A sloping pedalboard rests at the front on two low, non-slip feet; please design them. That makes 20,000 a year.

Each sits under a flat aluminium rail 21 mm wide. The fixing point is 12 mm from the rail's outer side and 14 mm from its end. There the rail has a 4.5 mm hole through its 2.5 mm thickness, and directly above it a 3 mm aluminium floor is tapped M4. Two rivet heads near the hole lie 0.2 mm below the rail's face.

The rail should stand 8 to 12 mm off the floor. The board slopes by 7 to 11°, so the floor meets the foot at that angle, on its front edge. One foot may take 300 N when someone stamps beside it. No metal may touch the floor, and the fixing must not work loose as the foot settles. Users should be able to replace it. Indoor floors; black.

Grip and a 300 N stamp on a small edge call for hard rubber: EPDM at 90 Shore A, compression moulded. The foot is 14 mm across at the rail, which keeps it within the rail's width, and tapers to 13 mm at the sole so that it leaves the mould. It is 10 mm high. The sole's outer edge is rounded to 1.5 mm because the sloping board rests there.

Rubber creeps under a screw head, so the 6 mm bore takes a steel spacer 4 mm high, which carries the clamp force. The web round it is 4.6 mm thick; an 8 mm washer squeezes it by 0.6 mm down to the spacer and holds the foot firmly. One M4 screw makes it replaceable.

An 8.4 mm recess, with 1.5° of draft, houses washer and screw head. A 2.2 mm head ends 3.3 mm above the sole. The price is a thin rim, about 2.2 mm wide at the sole before rounding, which will wear first.

CAD program (CadQuery, mm):

```python
"""Front foot. A steel spacer in its bore takes the screw's clamp; the recess keeps the head off the floor."""

from math import radians, tan
import cadquery as cq

foot_d, foot_sole_d, foot_h, foot_r = 14, 13, 10, 1.5
foot_recess_d, foot_web = 8.4, 4.6  # the washer squeezes the web down to the spacer
mould_draft = 1.5
spacer_d = 6
lean = tan(radians(mould_draft))

recess_mouth = foot_recess_d / 2 + (foot_h - foot_web) * lean
foot = (
    cq.Workplane("XZ")
    .polyline([
        (spacer_d / 2, 0), (spacer_d / 2, -foot_web), (foot_recess_d / 2, -foot_web),
        (recess_mouth, -foot_h), (foot_sole_d / 2, -foot_h), (foot_d / 2, 0),
    ])
    .close()
    .revolve(360, (0, 0, 0), (0, 1, 0))
    .faces("<Z")
    .edges(cq.selectors.RadiusNthSelector(-1))
    .fillet(foot_r)
)

result = foot
```
